- One of two equal side plates of a press's hand lever.
- Datum: pivot axis, lever raised. Positions are forward / up.
- Pivot (0 / 0): a flanged bush, 28 mm outside, pressed in.
- Link shaft (93 / 185): 13 mm spigot, close fit.
- Brace (92 / 247): M8 screw. The brace is the lever's end stop, so its place relative to the link shaft must repeat closely.
- Grip rod (166 / 587): M8 screw.
- The plate swings 81 degrees between links that end 44 mm from the press's middle and a frame that begins at 76 mm.
- Loads per plate: 5.5 kN from link shaft towards pivot; 165 N at the grip.
- Indoors, handled daily. 3,000 a year.

A long flat lever with accurate holes suits laser-cut plate. I use 8 mm S355, powder coated, with the seats masked.

The outline curves from a 40 mm eye at the pivot to a 32 mm round end at the grip. Two windows lighten it and leave a web along each edge. The link load runs round the lower window through curved webs, so that region should be proved by a load test.

The pivot seat is reamed to 28 mm and the link shaft's to 13 mm. The brace's hole is only 8.4 mm for its M8 screw and is drilled in one jig with the link shaft's seat, because any slack there shifts the end stop. The grip's hole is a plain 9 mm, since nothing depends on its exact place. There are also two 10 mm holes between the windows.

CAD program (CadQuery, mm):

```python
"""Handle plate."""

import cadquery as cq

PLATE = 8  # thickness
LINK_SHAFT, BRACE, GRIP = (-93, 185), (-92, 247), (-166, 587)
BRACE_HOLE = 8.4  # ISO 273 fine, drilled in one jig with the link shaft's seat: the brace is the lever's end stop
SPIGOT_D = 13
PIVOT_SEAT = 28
GRIP_TIP = 16


def outline(*corners):
    """A plate through corners (x, y, radius); a fourth number bows the next edge to the left."""
    path = cq.Workplane("XY").moveTo(*corners[0][:2])
    for a, b in zip(corners, corners[1:] + corners[:1]):
        path = path.sagittaArc(b[:2], a[3]) if len(a) > 3 else path.lineTo(*b[:2])
    face = cq.Face.makeFromWires(path.wire().val())
    for x, y, radius, *_ in corners:
        if radius:
            corner = min(face.Vertices(), key=lambda v: (v.Center() - cq.Vector(x, y, 0)).Length)
            face = face.fillet2D(radius, [corner])
    return cq.Workplane("XY").add(face.outerWire()).toPending().extrude(PLATE)


plate = (
    outline((19, 0, 0, -32), (-153, 594, 0), (-178, 586, 0), (-131, 487, 500), (-98, 321, 700), (-107, 180, 14, 22), (-19, 0, 0))
    .union(cq.Workplane("XY").circle(40 / 2).extrude(PLATE))
    .union(cq.Workplane("XY").moveTo(*GRIP).circle(GRIP_TIP).extrude(PLATE))
    .cut(outline((-138, 511, 3), (-129, 516, 3, 4), (-38, 279, 8), (-59, 279, 8), (-73, 302, 25), (-95, 312, 12, -7)))
    .cut(outline((-94, 208, 6.5), (-81, 217, 6.5), (-66, 201, 25), (-29, 197, 20, 5), (0, 45, 2.5), (-7, 44, 2.5, -10)))
)

result = (
    plate.faces(">Z").workplane(origin=(0, 0, 0))
    .pushPoints([(0, 0)]).hole(PIVOT_SEAT)
    .pushPoints([LINK_SHAFT]).hole(SPIGOT_D)
    .pushPoints([BRACE]).hole(BRACE_HOLE)
    .pushPoints([GRIP]).hole(9)
    .pushPoints([(-65, 256), (-60, 236)]).hole(10)
)
```
